Please design the small stop that keeps the side wall of a plastic cover from spreading outward off its sponge seal. There is one at each corner of a spraying drone's frame, so 4,000 a year.

It mounts on the upright flat end face of an aluminium corner block, which has two tapped M3 holes, one 40 mm above the other. Take the line through these holes as datum, and count heights from midway between them. The cover's wall begins at -22 mm. Its outside stands 11 mm inboard of the datum there and 12.3 mm at +28 mm. The wall's edge is 2.3 mm off the block's face below and 1.4 mm above. Outboard, the block's face runs on for 21 mm.

No flight load passes through it, only the springing of the plastic. It gets wet with pesticide and is washed.

A straight edge in the right place is all that is needed, so I make it a flat piece laser-cut from 3 mm 6061-T6 and anodised. It needs no bend and no tapping.

Thickness matters most. The wall's edge starts up to 2.3 mm off the block, so 3 mm of plate overlaps it by 0.7 mm below and 1.6 mm above. That is little, but the cleat only has to stop a sideways movement.

The plate is 17 x 56 mm with 3 mm corners. Its two 3.4 mm holes lie 2 mm outboard of its middle, which puts the inner edge 10.5 mm from the screws. The wall therefore has 0.5 mm of freedom at the bottom and 1.8 mm at the top before it touches, and the cover still goes on easily.

The model, in CadQuery:

```python
"""Cover cleat. It keeps the side of a cover from spreading off its seal.

The origin is the middle of the face that lies on the block, 2 mm inboard of the line through the holes.
x points outboard, y runs along the height and z points away from the block."""

import cadquery as cq

SIDES = (1, -1)
CLEAR = {2.5: 2.9, 3: 3.4, 4: 4.5, 5: 5.5, 6: 6.6, 10: 10.5}  # ISO 273 medium; M10 is close
PLATE_T = 3
CLEAT, CLEAT_X, CLEAT_SCREW_X, CLEAT_PITCH = (17, 56), 184, 186, 40

CLEAT_SCREWS = [(CLEAT_SCREW_X - CLEAT_X, side * CLEAT_PITCH / 2) for side in SIDES]

result = (
    cq.Workplane("XY")
    .rect(*CLEAT)
    .extrude(PLATE_T)
    .edges("|Z")
    .fillet(3)
    .cut(cq.Workplane("XY").pushPoints(CLEAT_SCREWS).circle(CLEAR[3] / 2).extrude(PLATE_T))
)
```
